One spine hangs under the deck of a two-stack plate stacker and guides both plate lifts. 400 are needed a year.

- Datum: the deck's underside and the middle between the lifts. The lift screws stand 57 mm either side.
- Each lift runs on a ball guide 10 mm high, whose block must face outward 16 mm from the middle. The rail is 9 mm wide and 85 mm long, from 6 to 91 mm below the deck, with M3 screw holes every 20 mm, the first 12.5 mm from its end.
- Each block is 20 mm wide. Its lower end must stop 91 mm below the deck.
- A shelf with both lift motors hangs from the spine, its top 61 mm below the deck. The spine may pass through its opening, 35 mm wide.
- Housing floor: 103.5 mm below the deck.
- A stalled lift pushes its motor down with 2π x 0.13 Nm x 0.3 / 2 mm = 122 N.
- Spills may reach it.

Two guides must be parallel to each other and square to the deck. I put them back to back on one milled plate of 6061, so both rail faces belong to the same part. The guides' height leaves 2 x (16 - 10) = 12 mm for its thickness.

- The upper part is 70 mm wide and 61 mm high. M4 threads 28 mm either side of the middle take the deck above and the shelf below, with 4 mm of metal on each side of the thread.
- A tongue 24 mm wide goes on through the shelf to 98 mm below the deck. It backs the rails to their ends and clears the floor by 5.5 mm.
- The rails share two M3 threads that run right through.
- One 4 mm pin, pressed through just below the rails' ends, stops both blocks.

If one lift stalls alone, it bends the spine with 122 x 57 = 6,950 Nmm. Across the M4 threads the section is (70 - 8) x 12² / 6 = 1,488 mm³, so the stress is about 5 MPa.

The model, in OpenSCAD:

```openscad
// Lift spine. Heights count from the deck's top face, 8 mm above its underside.

$fn = 96;

CORE = [[2.5, 2.05], [3, 2.5], [4, 3.3]];  // tap drills
MGN9_PITCH = 20;
MGN9_BLOCK_L = 29;
PRESS = 0.02;  // a dowel's hole is reamed this much under
DECK_T = 8;
LIFT_STROKE = 53;
FORK_T = 3;
FORK_Z = -DECK_T - LIFT_STROKE - FORK_T;
SPINE_T = 12;
SPINE_W = 70;
SPINE_Y = 28;
STEM_W = 24;
STEM_R = 2;
SHELF_Z = -69;
SHELF_R = 4.5;
LIFT_RAIL_L = 85;
LIFT_BLOCK_Z = -20.5;
LIFT_STOP_Y = 7;
LIFT_RAIL_Z = FORK_Z + LIFT_BLOCK_Z - MGN9_BLOCK_L / 2;
STEM_Z = LIFT_RAIL_Z - 7;
SIDES = [-1, 1];
eps = 0.01;

function rail_holes(length, middle = 0, step = 1) =
    let (count = floor((length - 10) / MGN9_PITCH) + 1)
    [for (k = [0 : step : count - 1]) middle + (k - (count - 1) / 2) * MGN9_PITCH];

LIFT_RAIL_SCREWS = rail_holes(LIFT_RAIL_L, LIFT_RAIL_Z + LIFT_RAIL_L / 2, step = 3);

// The spine's outline, with y across and z up.
module outline() {
    offset(r = -SHELF_R) offset(delta = SHELF_R) {
        translate([-SPINE_W / 2, SHELF_Z])
            square([SPINE_W, -DECK_T - SHELF_Z]);
        hull() {
            for (s = SIDES)
                translate([s * (STEM_W / 2 - STEM_R), STEM_Z + STEM_R])
                    circle(STEM_R);
            translate([-STEM_W / 2, SHELF_Z])
                square([STEM_W, 1]);
        }
    }
}

// A hole along x, through the whole thickness.
module through_hole(y, z, d) {
    translate([0, y, z])
        rotate([0, 90, 0])
            cylinder(d = d, h = SPINE_T + 2 * eps, center = true);
}

// A blind thread down from the origin, with the tap drill's run-out.
module tapped(m, depth) {
    translate([0, 0, -depth])
        cylinder(d = m, h = depth + eps);
    translate([0, 0, -depth - m / 2])
        cylinder(d = lookup(m, CORE), h = depth + m / 2 + eps);
}

module spine() {
    difference() {
        rotate([90, 0, 90])
            linear_extrude(SPINE_T, center = true)
                outline();
        for (z = LIFT_RAIL_SCREWS)
            through_hole(0, z, 3);
        through_hole(LIFT_STOP_Y, LIFT_RAIL_Z - 2, 4 - PRESS);
        for (s = SIDES) {
            translate([0, s * SPINE_Y, -DECK_T])
                tapped(4, 11);
            translate([0, s * SPINE_Y, SHELF_Z])
                mirror([0, 0, 1])
                    tapped(4, 11);
        }
    }
}

spine();
```
